- Level rails inside a machine cabinet carry an electrical plate, a gas box and a cable tray. One design should serve all five places; 100 are needed a year.
- Datum: the front post's rear face. The rear post begins at 1696.5 mm.
- Electrical plate: hangs upright on two rails, one above the other. Its 6.6 mm holes lie at 256.5, 706.5, 1156.5 and 1556.5 mm along each.
- Gas box: uses the last two of these positions, again on two rails.
- Cable tray: rests on the upper rails, 20 mm above the row of holes. It is held by one M5 screw at 1021.5 mm, 20 mm behind the plate's back.
- Screws are driven from the plate's side and from above; the fitter should not have to hold a nut behind.
- Load: the wired plate is estimated at 60 kg, so 30 kg a rail.
- Dry air.

No nut may be needed behind the rail, and none can be held inside a closed tube, so the rail itself must carry the threads.

- **Stock:** S235 square tube, 40 × 40 mm, sawn to 1696.5 mm and welded between the posts. Half its height puts the tray's seat 20 mm above the hole row.
- **Wall:** 6 mm, one diameter of the M6 screws. That gives six full turns without inserts or weld nuts.
- **Threads:** four M6 in one side wall and one M5 in the top. Every rail gets all five, even where some stay empty, so there is one part and one drilling jig.
- **Sag:** 30 kg is 294 N, taken as spread along the rail: 5 × 294 × 1696.5³ / (384 × 210,000 × 130,000) = 0.7 mm.

The model, in OpenSCAD:

```openscad
// Mounting rail. z runs rearward from the front post's rear face, y is up, and the plate's side looks along -x.

$fn = 96;

eps = 0.01;

// turns that point z along the way a face looks: LEFT is -x, the plate's side; REAR is y, the rail's top and not its rear end
LEFT = [0, -90, 0];
REAR = [-90, 0, 0];

SHEET = 1.5;
DEPTH = 1800;
POST = 60;
SLIM = 40;
RAIL_WALL = 6;
STUD_PLATE = [30, 50, 2];
BAY_Y0 = SHEET + STUD_PLATE[2] + SLIM;  // the front post's rear face; this and the other Y values are measured from the cabinet's front
BAY_Y1 = DEPTH - POST;
BAY_L = BAY_Y1 - BAY_Y0;
TRAY_Y = 1065;
RAIL_TAP_YS = [300, 750, 1200, 1600];

// Holes into the face that looks along way.
module drill(mouths, d, depth, way) {
    for (mouth = mouths)
        translate(mouth)
            rotate(way)
                translate([0, 0, -depth - eps])
                    cylinder(d = d, h = depth + 2 * eps);
}

module rounded_rectangle(wide, high, r) {
    offset(r = r)
        square([wide - 2 * r, high - 2 * r], center = true);
}

// A cold-formed hollow section along z.
module box_tube(wide, high, wall, length) {
    linear_extrude(height = length)
        difference() {
            rounded_rectangle(wide, high, 2 * wall);
            rounded_rectangle(wide - 2 * wall, high - 2 * wall, wall);
        }
}

module rail() {
    difference() {
        box_tube(SLIM, SLIM, RAIL_WALL, BAY_L);
        drill([for (y = RAIL_TAP_YS) [-SLIM / 2, 0, y - BAY_Y0]], 6, RAIL_WALL, LEFT);
        drill([[0, SLIM / 2, TRAY_Y - BAY_Y0]], 5, RAIL_WALL, REAR);
    }
}

rail();
```
